- The link between shoulder and elbow of a 20 kg robot; axes parallel, 745 mm apart.
- Datum: the shoulder reducer's output face, on its axis.
- Shoulder output: 168 mm spigot, twelve M10 on a 130 mm circle. Elbow output, on the same side and 1 mm nearer the turret: 118 mm spigot, eight M10 on 86 mm. Each is clocked by a 6 mm pin on its bolt circle.
- Grease comes out at the centre of each output, inside an O-ring of 54 mm bore in its face. A key reaches the motor's end screw the same way, through the arm; a pressed 25 mm sealing cap then shuts that bore.
- The turret's face, at most 253 mm across, lies 7 mm below the datum.
- Stops: turret buffers, 44 mm across, at 148 mm radius from the shoulder axis, 9 to 23 mm below the datum; elbow pads, 25 mm across, at 108.5 mm from the elbow axis, centred 16 mm below the datum. They press with up to 27 and 13 kN, the arm's weight included.
- Peak torque: 3,000 N m at the shoulder, 1,029 at the elbow.
- A 30 mm cable sleeve must pass along it, protected.
- Stiffness matters more than mass here. Grease must not leak out.
- 300 a year.

Stiffness and a protected cable both point to a hollow box. I cast it in ductile iron, which is more than twice as stiff as aluminium in the same section, with a sand core for the inside. A weldment would need the same machined ends and many more joints.

The shank is 63 mm deep and tapers from 162 to 150 mm, with 8 mm walls. At the shoulder end 3,000 N m bends it with about 25 MPa. An oval opening and two windows support the core, and the windows let the sleeve in and out. They lie near mid-height, where bending stress is small: one window toward the shoulder, the oval and the other window about halfway along.

Both reducers bolt on from the far side, through pocket floors 21 to 22 mm thick under the screw heads. The mould parts at those floors, so both pockets draw freely. Lids close them over the grease plugs. The stop dogs are cast on, so no screw carries their 27 and 13 kN.

The part in build123d (millimetres):

```python
"""Upper arm. The origin is on the shoulder axis (J2), 101 mm below the datum, which lies at y = 101; x runs to the elbow (J3), y away from the turret."""

import functools
import math
from build123d import *

ARM_L = 745  # J2 to J3
STOCK, DRAFT = 3, 1.5  # machining allowance and draft of the castings
TIGHT = 0.02  # of a pressed bearing or pin, off the hole
LEAD = 0.6  # lead-in chamfer of seats and spigots
PITCH = {3: 0.5, 4: 0.7, 5: 0.8, 6: 1, 8: 1.25, 10: 1.5, 12: 1.75, 16: 2}
TAP_DRILL = {3: 2.5, 4: 3.3, 5: 4.2, 6: 5, 8: 6.8, 10: 8.5, 12: 10.2, 16: 14}
CLEAR = {3: 3.4, 4: 4.5, 5: 5.5, 6: 6.6, 8: 9, 10: 11, 16: 18}
DOWEL, DOWEL_DEPTH, KNOCK_OUT = 6, 15, 5  # the step in its hole shuts a dowel in
PLUG_D, PLUG_PITCH, PLUG_TAP = 8, 1, 12  # DIN 906 taper plug
EARTH_BOSS = 12
EARTH_SPOT = 14
EARTH_H = 2
J2_SEAT = 48
J2_DOG_R = 147
HUB_D, HEAD_D, SHANK_W = 254, 176, (162, 150)
ARM_Y, ARM_FACE, ARM_WALL = (100, 163), 97, 8
ARM_PARTING, ARM_PAD_Y = 122, 130
HUB_ROOM, HEAD_ROOM, ARM_FLOOR = 222, 146, 122  # pockets of the bolt circles
OVAL_X, OVAL_L, OVAL_W = 392, 86, 58
ARM_WINDOWS = [(255, 140, 50), (-82, 104, 38)]  # cable windows on the far side: from J2 and from the saddle, long, wide
ARM_CLIP_X, ARM_EARTH_AT = 160, (160, 42)  # harness clip and earth screw
SADDLE_AT, SADDLE_ANGLE, SADDLE_W = (490, 35), 27, 20  # clamp at the start of the elbow's loop
J3_DOG_R, J3_DOG_ANGLE = (96, 121), 28  # the pad under the elbow, to each side of the arm's centre line
CENTRE_BORE = 25
WELL_D, WELL_DEPTH, ARM_PORT_R = 49, 5, 20  # grease leaves each reducer by its centre, into a well and out by a plug under the lid
ARM_VENT, ARM_VENT_AT = 4, (135, 48)
ARM_RIBS, ARM_RIB_Z, ARM_RIB_H = [(140, 400), (575, 655)], 64, 12  # on the far side: from, to
ARM_LID_Y = 164
HUB_LID_PCD = 232
HEAD_LID_PCD = 156
CUP_Y = (-108, 66)
J2_GEAR = dict(flange=(215, 24), screws=(8, 16, 200), body=(180, 20, 46), out=(168, 53), bolts=(10, 12, 130, 18), ring=182)
J3_GEAR = dict(flange=(159, 20), screws=(6, 16, 147), body=(128, 18, 27), out=(118, 34), bolts=(10, 8, 86, 18), ring=130)
SLEEVE_D = 30
WAYS = {"+Z": (0, 0, 0), "-Z": (180, 0, 0), "+Y": (-90, 0, 0), "-Y": (90, 0, 0), "+X": (0, 90, 0), "-X": (0, -90, 0)}
DOWN = (Align.CENTER, Align.CENTER, Align.MAX)
CUT = Mode.SUBTRACT


def at(x=0, y=0, z=0, way="+Z", turn=0):
    """A place whose own z points the given way."""
    return Location((x, y, z), WAYS[way]) * Rot(0, 0, turn)


def polar(r, degrees):
    return r * math.cos(math.radians(degrees)), r * math.sin(math.radians(degrees))


def ring(place, pcd, count, start=0):
    return [place * Pos(*polar(pcd / 2, start + 360 * k / count)) for k in range(count)]


def up(place, z):
    return place * Pos(0, 0, z)


def output_holes(place, gear):
    return ring(place, gear["bolts"][2], gear["bolts"][1], 180 / gear["bolts"][1])


def output_dowel(place, gear):
    return place * Pos(gear["bolts"][2] / 2, 0)


def spun(profile):
    """A solid of revolution about z from (diameter, z) corners; a third number breaks that corner."""
    points = []
    for before, corner, after in zip([profile[-1], *profile], profile, [*profile[1:], profile[0]]):
        here = Vector(corner[0] / 2, 0, corner[1])
        points += [here + (Vector(p[0] / 2, 0, p[1]) - here).normalized() * corner[2] for p in (before, after)] if len(corner) > 2 else [here]
    return Solid.revolve(Face(Wire.make_polygon(points)), 360, Axis.Z)


class Tapped(BasePartObject):
    """A tapped hole, blind with its tap drill and point unless through; `above` clears an uneven face."""

    def __init__(self, size, depth, through=False, above=0):
        drill, floor = TAP_DRILL[size], depth + 3 * PITCH[size]
        end = [(0, -depth)] if through else [(drill, -depth), (drill, -floor), (0, -floor - 0.18 * drill)]
        super().__init__(spun([(0, above), (size, above), (size, -depth), *end]), mode=CUT)


class Port(BasePartObject):
    """A grease way of this depth, tapped for its plug."""

    def __init__(self, depth):
        drill = PLUG_D - PLUG_PITCH
        super().__init__(spun([(0, 1), (PLUG_D, 1), (PLUG_D, -PLUG_TAP), (drill, -PLUG_TAP), (drill, -depth), (0, -depth)]), mode=CUT)


class Seat(BasePartObject):
    """A bored seat with its lead-in."""

    def __init__(self, d, depth):
        super().__init__(spun([(0, 0), (d + 2 * LEAD, 0), (d, -LEAD), (d, -depth), (0, -depth)]), mode=CUT)


class Faced(BasePartObject):
    """All within the circle is cut away down to this face."""

    def __init__(self, d, height=2 * STOCK):
        super().__init__(Solid.make_cylinder(d / 2, height), mode=CUT)


class Boss(BasePartObject):
    """A drafted round boss (or, subtracted, pocket) from z = 0; d is across its top."""

    def __init__(self, d, height, edge=0, draft=DRAFT, mode=Mode.ADD):
        cone = Solid.make_cone(d / 2 + height * math.tan(math.radians(draft)), d / 2, height)
        super().__init__(cone.fillet(edge, cone.edges().sort_by(Axis.Z)[-1:]) if edge else cone, mode=mode)


def drafted(sketch, up, down=0, edge=0, draft=DRAFT):
    """A sketch on the parting, drawn with draft to either side; `edge` rounds the two ends."""
    face, sides = sketch.face(), []
    for height, way in ((up, 1), (down, -1)):
        if height:
            along = face.normal_at() * way
            side = Solid.extrude_taper(face if way > 0 else -face, along * height, draft)
            sides.append(side.fillet(edge, side.faces().sort_by(Axis((0, 0, 0), along))[-1].edges()) if edge else side)
    return sides[0].fuse(*sides[1:]) if len(sides) > 1 else sides[0]


def outline(plane, points, radius=0):
    """A closed outline on a plane; a third number gives a corner its own radius."""
    with BuildSketch(plane) as shape:
        area = sum(a[0] * b[1] - a[1] * b[0] for a, b in zip(points, [*points[1:], points[0]]))
        Polygon(*[p[:2] for p in (points if area > 0 else points[::-1])], align=None)
        for p in points:
            if r := (p[2] if len(p) > 2 else radius):
                fillet(shape.vertices().sort_by_distance((*p[:2], 0))[0], r)
    return shape.sketch


def panel(place, w, h, radius):
    return outline(Plane(place), [(-w / 2, -h / 2), (w / 2, -h / 2), (w / 2, h / 2), (-w / 2, h / 2)], radius)


def slot(place, length, width):
    with BuildSketch(Plane(place)) as shape:
        SlotOverall(length, width)
    return shape.sketch


J2_OUTPUT, J3_OUTPUT = at(y=J2_SEAT + J2_GEAR["out"][1], way="+Y"), at(ARM_L, CUP_Y[1] + J3_GEAR["out"][1], 0, "+Y")
J2_BOLTS, J3_BOLTS = (output_holes(at(x, ARM_FLOOR, 0, "+Y"), gear) for x, gear in ((0, J2_GEAR), (ARM_L, J3_GEAR)))
ARM_LIDS = [(at(0, ARM_LID_Y, 0, "+Y"), HUB_LID_PCD), (at(ARM_L, ARM_LID_Y, 0, "+Y"), HEAD_LID_PCD)]
ARM_LID_HOLES = [hole for place, pcd in ARM_LIDS for hole in ring(place, pcd, 6, 30)]
ARM_PAD = Rot(0, -57, 0) * at(HUB_D / 2 + 13, ARM_PAD_Y, 0, "+X")
ARM_GATE = at(ARM_L + HEAD_D / 2 - 2, ARM_PARTING, 0, "+X")  # flat where the gate is milled off
ARM_CLIP, SADDLE = at(ARM_CLIP_X, ARM_Y[1] + ARM_RIB_H, 0, "+Y"), at(SADDLE_AT[0], ARM_Y[1] + ARM_RIB_H, SADDLE_AT[1], "+Y", -SADDLE_ANGLE)
CLIP_HOLE = Pos(0, SLEEVE_D / 2 + 12)
SADDLE_HOLES = [CLIP_HOLE, CLIP_HOLE.inverse()]
ARM_CLIP_HOLES = [ARM_CLIP * CLIP_HOLE, *[SADDLE * hole for hole in SADDLE_HOLES]]
ARM_EARTH = at(ARM_EARTH_AT[0], ARM_Y[1] + EARTH_H, ARM_EARTH_AT[1], "+Y")
ARM_PLUGS, ARM_PORT_L = [at(x - ARM_PORT_R, ARM_FLOOR + STOCK, 0, "+Y") for x in (0, ARM_L)], ARM_FLOOR - ARM_FACE - STOCK
ARM_VENT_HOLE = at(ARM_VENT_AT[0], ARM_Y[0], ARM_VENT_AT[1], "-Y")


@functools.cache
def arm_blank():
    """The outside as cast, parted at the floor of the two pockets."""
    parting = at(y=ARM_PARTING, way="-Y")
    with BuildPart() as arm:
        with BuildSketch(Plane(parting), mode=Mode.PRIVATE) as shape:
            Circle(HUB_D / 2)
            with Locations((ARM_L, 0)):
                Circle(HEAD_D / 2)
            Polygon((0, -SHANK_W[0] / 2), (ARM_L, -SHANK_W[1] / 2), (ARM_L, SHANK_W[1] / 2), (0, SHANK_W[0] / 2), align=None)
            fillet([v for v in shape.vertices() if abs(v.Y) > 1], 30)
        add(drafted(shape.sketch, ARM_PARTING - ARM_Y[0], ARM_Y[1] - ARM_PARTING, edge=6))
        for x, gear, room, pcd in ((0, J2_GEAR, HUB_ROOM, HUB_LID_PCD), (ARM_L, J3_GEAR, HEAD_ROOM, HEAD_LID_PCD)):
            with Locations(at(x, ARM_Y[0] + 1, 0, "-Y")):
                Boss(gear["out"][0] + 16, ARM_Y[0] - ARM_FACE + STOCK + 1)
            with Locations(at(x, ARM_Y[1] - 1, 0, "+Y")):
                Boss(pcd + 6, ARM_LID_Y - ARM_Y[1] + STOCK + 1)
            with Locations(at(x, ARM_LID_Y + STOCK, 0, "-Y")):
                Boss(room - 4, ARM_LID_Y - ARM_FLOOR, edge=6, draft=2.5, mode=CUT)
        for start, end in ARM_RIBS:
            for j in (-1, 1):
                add(drafted(slot(at((start + end) / 2, ARM_Y[1] - 1, j * ARM_RIB_Z, "+Y"), end - start, ARM_WALL), ARM_RIB_H + 1))
        add(drafted(slot(ARM_CLIP * at(0, 12, -ARM_RIB_H - 1, turn=90), 54, 20), ARM_RIB_H + 1))
        add(drafted(slot(SADDLE * at(z=-ARM_RIB_H - 1, turn=90), 68, SADDLE_W), ARM_RIB_H + 1))
        with Locations(up(ARM_EARTH, -EARTH_H)):
            Boss(EARTH_BOSS, EARTH_H + STOCK)
        # Zero-mark pads at both joints, which are also the stop dogs
        with BuildSketch(Plane(at(ARM_L, ARM_Y[0] + 1, 0, "-Y")), mode=Mode.PRIVATE) as sector:
            Circle(J3_DOG_R[1])
            Circle(J3_DOG_R[0], mode=CUT)
            Polygon((0, 0), polar(150, 180 - J3_DOG_ANGLE), polar(150, 180 + J3_DOG_ANGLE), align=None, mode=Mode.INTERSECT)
            fillet(sector.vertices(), 3)
        add(drafted(sector.sketch, 21))
        add(drafted(panel(at(J2_DOG_R, ARM_Y[0] + 1, 0, "-Y"), 34, 56, 3), 20))
        for x, length in ((J2_DOG_R, 40), (ARM_L - 108, 32)):
            extrude(outline(Plane.YZ.offset(x - length / 2), [(79, -2.5), (82.5, 0), (79, 2.5)]), length, mode=CUT)
        add(drafted(panel(Rot(0, -57, 0) * parting * Pos(HUB_D / 2), 26, 44, 3), 18 + ARM_PARTING - ARM_PAD_Y, 18 - ARM_PARTING + ARM_PAD_Y))
    return arm.part


@functools.cache
def arm_room():
    """The core: the hollow shank with its oval, and two cable windows."""
    start, end, taper = HUB_D / 2 + 4, ARM_L - HEAD_D / 2 - 6, (SHANK_W[0] - SHANK_W[1]) / ARM_L
    with BuildPart() as room:
        half = [SHANK_W[0] / 2 - taper * x / 2 - ARM_WALL for x in (start, end)]
        extrude(outline(Plane(at(y=ARM_Y[0] + ARM_WALL, way="+Y")), [(start, -half[0]), (end, -half[1]), (end, half[1]), (start, half[0])], 16), ARM_Y[1] - ARM_Y[0] - 2 * ARM_WALL)
        fillet(room.edges().filter_by(Plane.XZ), 5)
        add(drafted(slot(at(OVAL_X, ARM_Y[0] + ARM_WALL + 1, 0, "-Y"), OVAL_L + 1, OVAL_W + 1), 35, draft=3))
        for origin, (x, length, width) in zip((ARM_CLIP * Pos(-ARM_CLIP_X), SADDLE), ARM_WINDOWS):
            add(drafted(slot(origin * Pos(x, 0, -ARM_RIB_H - ARM_WALL - 1), length, width), 35, draft=3))
    return room.part


with BuildPart() as arm:
    add(arm_blank())
    add(arm_room(), mode=CUT)
    for output, gear, (lid, pcd) in zip((J2_OUTPUT, J3_OUTPUT), (J2_GEAR, J3_GEAR), ARM_LIDS):
        with Locations(at(output.position.X, ARM_FACE, 0, "-Y")):
            Faced(gear["out"][0] + 20)
            Seat(gear["out"][0], output.position.Y - ARM_FACE)
        with Locations(lid):
            Faced(pcd + 12)
        with Locations(output):
            Faced(CENTRE_BORE, 30)
            Faced(WELL_D, WELL_DEPTH)
        with Locations(output_dowel(output, gear)):
            Faced(DOWEL - TIGHT, DOWEL_DEPTH)
            Faced(KNOCK_OUT, 30)
    with Locations(ARM_GATE):
        Faced(HEAD_D)
    with Locations(J2_BOLTS + J3_BOLTS):
        Faced(20)
        Cylinder(CLEAR[10] / 2, ARM_FLOOR - ARM_FACE, align=DOWN, mode=CUT)
    with Locations(ARM_LID_HOLES):
        Tapped(4, 9)
    with Locations([ARM_PAD * Pos(i * 12, 0) for i in (-1, 1)]):
        Tapped(6, 10, above=1)
    with Locations(ARM_CLIP_HOLES):
        Tapped(6, 11)
    with Locations(ARM_EARTH):
        Faced(EARTH_SPOT)
        Tapped(4, ARM_WALL + EARTH_H + 1, through=True)
    with Locations(ARM_PLUGS):
        Port(ARM_PORT_L)
    with Locations(ARM_VENT_HOLE):
        Cylinder(ARM_VENT / 2, 2 * ARM_WALL, align=DOWN, mode=CUT)

result = arm.part
```
